In one build this piece is half of a toy robot's collar, in another the left half of a dinosaur's moving jaw. Datum: the jaw's hinge axis, and the toy's middle plane from which widths are measured. As a collar it pushes on a tab of the face, 5 x 2 mm and 6 mm tall, with gripping ribs; the tab stands outward from 15.6 mm, centred 15.8 mm ahead of the hinge and 2.9 mm below it. The face inside is 28 mm wide and reaches about 25 mm ahead. As a jaw it swings on a 4.2 mm peg, and a link works it through a 2.4 mm hole, 11 mm behind the hinge and 2 mm above, in a plane around 25 mm out. It sees only handling. 100,000 a year.

Two builds mean two ways of holding on. For the collar there is a socket, 5.04 x 2.04 mm and 6.8 mm deep, so the tab's ribs do the gripping and the tab never bottoms. For the jaw there is a ring with a 4.5 mm bore, 6.5 mm long, which runs freely on the peg.

The side lies outside the face and bends round its front, ending 6.5 mm from the middle plane. It is an open shell with walls of mostly 1.1 to 1.2 mm. The chin is thicker: about 1.7 mm at its front, and 2.6 mm between its two hollows, so the outer bend can sink there. Before the mould is made, the side's hollow must run forward to 25.8 mm ahead of the hinge and be open toward the chin's tip, which leaves 1.2 to 1.5 mm between the two. The outer bend is rounded by 2.5 mm.

Behind the ring a tail steps outward to the link's plane, where it is 1.8 mm thick and carries the 2.4 mm hole. Its root and the ring's wall together are about 3.5 mm thick, so they can sink too. Before the mould is made, the side's hollow must also run back round the ring into this root, to 4.5 mm behind the hinge and no further out than 21.4 mm from the middle plane, which leaves 1.1 to 1.5 mm behind it.

I mould it in ABS. Socket, ring, hole and hollows all run across the toy, so they leave the mould in one direction.

CAD program (CadQuery, mm):

```python
"""Jaw left. The tail, cranked outward, works the jaw in the dinosaur."""

import math
import cadquery as cq

WALL, THIN_WALL = 1.2, 1.1
DRAFT = 1  # degrees
FINE_DRAFT = 0.6  # on all but the tail's hole
PLAY = 0.3  # running fits, on the diameter
RIB_PLAY = 0.04
FLOAT = 0.2  # end float
LEAD = 0.3  # lead-in chamfers
EDGE = 0.6  # rounding of the cheek's outer edges
PEG_D = 4.2
TAB = (5, 2, 6)
JAW_TIP, JAW_RIM, JAW_OUTSIDE, JAW_RING_END = 6.5, 18.7, 23.6, 25.2
JAW_BEND, JAW_RING_D = 2.5, 6.8
JAW_INNER_LINE = [(-25.8, JAW_TIP), (-24.8, 15.7), (-21.8, JAW_RIM)]  # seen from above: X, Z
JAW_OUTER_LINE = [(6, JAW_RIM), (6, JAW_OUTSIDE), (-22.8, JAW_OUTSIDE, -0.4), (-29.8, 20.4, -0.5), (-31.6, JAW_TIP)]
JAW_ROOMS = [[(-30.3, 5.5), (-27, 5.5), (-27.2, 20.2), (-28.8, 19.4)],
             [(-24.6, 14.7), (6, 14.7), (6, JAW_OUTSIDE - WALL), (-22.8, JAW_OUTSIDE - WALL), (-24.5, 21.8)]]
JAW_SIDE = [(-33, 0.2), (-33, -5.8), (0, -6.4), (4, -3), (4, 4), (2.5, 7.4), (-4.5, 7.4), (-9.6, 0.6), (-11, -1.2), (-12.4, 0.2)]
JAW_SOCKET, JAW_SOCKET_Z, JAW_BOSS = (-15.8, -2.9), 15.6, (7.8, 4.4, 1)
JAW_TAIL_AT, JAW_TAIL_BORE = (11, 2), 2.4
JAW_TAIL_SIDE = [(2, -2), (11.4, -0.5), (13.4, 1), (13.4, 3), (11.4, 4.5), (2, 4.6)]
JAW_TAIL_UNDERSIDE = [(3.2, JAW_RIM), (5.6, JAW_RIM), (5.9, 20.8), (8.2, 23.8), (14, 23.8)]
JAW_TAIL_TOP = [(14, 25.6), (6.8, 25.6), (4.6, 22.6), (3.2, 22.6)]


def outline(points, radius=0, wall=0):
    """A closed wire, or what a wall leaves inside it. A third number at a point bows the edge that leaves it by that sagitta."""
    path = cq.Workplane("XY").moveTo(*points[0][:2])
    for a, b in zip(points, points[1:]):
        path = path.sagittaArc(b[:2], a[2]) if len(a) > 2 else path.lineTo(*b[:2])
    wire = path.close().val()
    if wall:
        wire = wire.offset2D(-wall, "intersection")[0]
    if radius:
        wire = wire.fillet2D(radius, wire.Vertices())
    return wire


def oblong(at, width, height, radius=0):
    x, y = at
    w, h = width / 2, height / 2
    return outline([(x - w, y - h), (x + w, y - h), (x + w, y + h), (x - w, y + h)], radius)


def prism(shape, z0, z1, angle=DRAFT, kind="arc"):
    """The outline at z0, narrowing toward z1 by the draft angle."""
    end = shape.offset2D(-abs(z1 - z0) * math.tan(math.radians(angle)), kind)[0]
    sections = [shape.translate(cq.Vector(0, 0, z0)), end.translate(cq.Vector(0, 0, z1))]
    return cq.Workplane(obj=cq.Solid.makeLoft(sections, True))


def along(shape, y0, y1):
    """A front view (X, Z), drawn out along Y."""
    return cq.Workplane("XZ", origin=(0, y1, 0)).placeSketch(cq.Sketch().face(shape)).extrude(y1 - y0)


def boss(at, d, z0, z1, draft=FINE_DRAFT, tip=0, mouth=0):
    """A round boss, d across at z0 and narrowing toward z1. tip: a chamfer at z1; mouth: a flare at z0."""
    way, length = math.copysign(1, z1 - z0), abs(z1 - z0)
    end = d / 2 - length * math.tan(math.radians(draft))
    root = [(d / 2 + mouth, z0), (d / 2, z0 + way * mouth)] if mouth else [(d / 2, z0)]
    top = [(end, z1 - way * tip), (end - tip, z1)] if tip else [(end, z1)]
    return (
        cq.Workplane("XZ", origin=(*at, 0))
        .polyline([(0, z0), *root, *top, (0, z1)])
        .close()
        .revolve(360, (0, 0, 0), (0, 1, 0))
    )


def bore(at, d, z0, z1, draft=0, mouth=LEAD):
    """The tool for a hole that is entered at z0."""
    return boss(at, d, z0, z1, draft=draft, mouth=mouth)


def tab_socket(at, z):
    socket = prism(oblong(at, TAB[0] + RIB_PLAY, TAB[1] + RIB_PLAY), z, z + TAB[2] + 4 * FLOAT, FINE_DRAFT)
    lead = prism(oblong(at, TAB[0] + 2 * LEAD, TAB[1] + 2 * LEAD), z, z + LEAD, 45)
    return socket.union(lead)


def jaw_room(plan):
    """One of the jaw's two hollows."""
    room = prism(outline(JAW_SIDE, wall=THIN_WALL), JAW_TIP, JAW_OUTSIDE, FINE_DRAFT, "intersection")
    return room.intersect(along(outline(plan), -10, 10))


def jaw_half():
    """Its ring is the origin, and its chin lies toward -X."""
    plan = outline([*JAW_INNER_LINE, *JAW_OUTER_LINE])
    bends = [v for v in plan.Vertices() if v.X < JAW_INNER_LINE[-1][0] and v.Y > JAW_RIM]
    plan = plan.fillet2D(JAW_BEND, bends)
    jaw = (
        prism(outline(JAW_SIDE, 1), JAW_TIP, JAW_OUTSIDE + 1, FINE_DRAFT)
        .intersect(along(plan, -10, 10))
        .faces(">Z")
        .edges()
        .filter(lambda e: e.Center().x > JAW_INNER_LINE[-1][0])
        .fillet(EDGE)
    )
    for hollow in JAW_ROOMS:
        jaw = jaw.cut(jaw_room(hollow))
    return (
        jaw.union(prism(oblong(JAW_SOCKET, *JAW_BOSS), JAW_OUTSIDE - WALL, JAW_SOCKET_Z, FINE_DRAFT))
        .cut(tab_socket(JAW_SOCKET, JAW_SOCKET_Z))
        .union(boss((0, 0), JAW_RING_D, JAW_OUTSIDE - WALL, JAW_RIM))
        .union(boss((0, 0), JAW_RING_D, JAW_OUTSIDE, JAW_RING_END, tip=LEAD))
        .cut(bore((0, 0), PEG_D + PLAY, JAW_RING_END, JAW_RIM, FINE_DRAFT))
    )


tail = prism(outline(JAW_TAIL_SIDE, 1), JAW_RIM, JAW_TAIL_TOP[0][1], FINE_DRAFT).intersect(
    along(outline([*JAW_TAIL_UNDERSIDE, *JAW_TAIL_TOP]), -10, 10)
)

result = (
    jaw_half()
    .union(tail)
    .cut(bore(JAW_TAIL_AT, JAW_TAIL_BORE, JAW_TAIL_TOP[0][1], JAW_RIM, DRAFT, 0))
)
```
